Camera, infrared range finder and lamp of a robotic mower look ahead through one opening in its black dome. The window closes this opening.

- It lies in a rebate 56.6 x 22.6 mm with 6.8 mm corners, 1.5 deep. A ledge 1 mm wide runs round its bottom.
- The outside must be flush, so that water and grass don't collect.
- All three devices sit in the middle 40 mm; visible and near-infrared light must pass undistorted.
- From outside the devices should hardly show.
- A soft seal presses on the back.
- Hose jets, sun, twigs and wiping.
- 20,000 pieces a year are needed.

Twigs and knocks rule out glass, so the window is polycarbonate with a smoke tint that passes about a third of visible light and is clear to near infrared. The black grades sold for infrared windows won't do: they stop visible light, and would blind the camera and shut in the lamp. Daylight crosses the tint twice before it shows the devices, so only about a ninth of it comes back. That hides them and matches the dome. The lamp's light loses as much on its way out and back, so the camera's view at night must be tried with a sample of the sheet.

Bare polycarbonate yellows in the sun and scratches when grit is wiped off it, so the outer face has a UV-resistant hard coat.

I cut it from 1.5 mm sheet, the depth of the rebate, which makes it flush. Sheet has flat, even faces from the start; a moulded window would have a gate mark and flow stresses in front of the camera. The sheet is bought with the hard coat on, and a router cuts the outline in a few seconds, with no mould to pay for. A steel-rule die would be quicker, but its wedge cracks the coat along the edge.

The window is 56.2 x 22.2 mm with 6.6 mm corners. That leaves 0.2 mm all round for adhesive, and 0.8 mm of overlap on the ledge. The bond closes the dome against water, so there are no screws and no holes.

CAD program (build123d, mm):

```python
"""Snout window."""

import math
from build123d import *

DRAFT = math.tan(math.radians(1))
SNOUT_W = 61
SNOUT_H = 27
SNOUT_R = 9
SNOUT_RIM = 2.2
WINDOW_T = 1.5
UP = Vector(0, 0, 1)


def oblong(size, radius, at=(0, 0)):
    return [(at[0] + i * size[0] / 2, at[1] + j * size[1] / 2, radius) for i, j in ((1, -1), (1, 1), (-1, 1), (-1, -1))]


def outline(corners, grow=0, z=0):
    """A wire through counter-clockwise corners (x, y, radius), grown outward."""
    spots, bends = [Vector(c[0], c[1], z) for c in corners], []
    for k, spot in enumerate(spots):
        a, b = (spot - spots[k - 1]).normalized(), (spots[(k + 1) % len(spots)] - spot).normalized()
        turn, out = math.atan2(a.cross(b).Z, a.dot(b)), (a + b).normalized().cross(UP)
        spot, side = spot + out * (grow / math.cos(turn / 2)), math.copysign(1, turn)
        radius = max(corners[k][2] + side * grow, 0.3) if corners[k][2] else 0
        reach = radius * math.tan(abs(turn) / 2)
        bends.append((spot - a * reach, spot - out * (side * radius * (1 / math.cos(turn / 2) - 1)), spot + b * reach, radius))
    edges = []
    for k, (start, middle, end, radius) in enumerate(bends):
        edges += [Edge.make_line(bends[k - 1][2], start)] + ([Edge.make_three_point_arc(start, middle, end)] if radius else [])
    return Wire(edges)


def prism(corners, root, tip, grow=0, draft=DRAFT):
    """An outline drawn from height root to height tip, narrowing by its draft."""
    return Solid.make_loft([outline(corners, grow, root), outline(corners, grow - draft * abs(tip - root), tip)], ruled=True)


SNOUT_SHAPE = oblong((SNOUT_W, SNOUT_H), SNOUT_R)

with BuildPart() as window:
    add(prism(SNOUT_SHAPE, 0, WINDOW_T, -SNOUT_RIM - 0.2, 0))

result = window.part
```
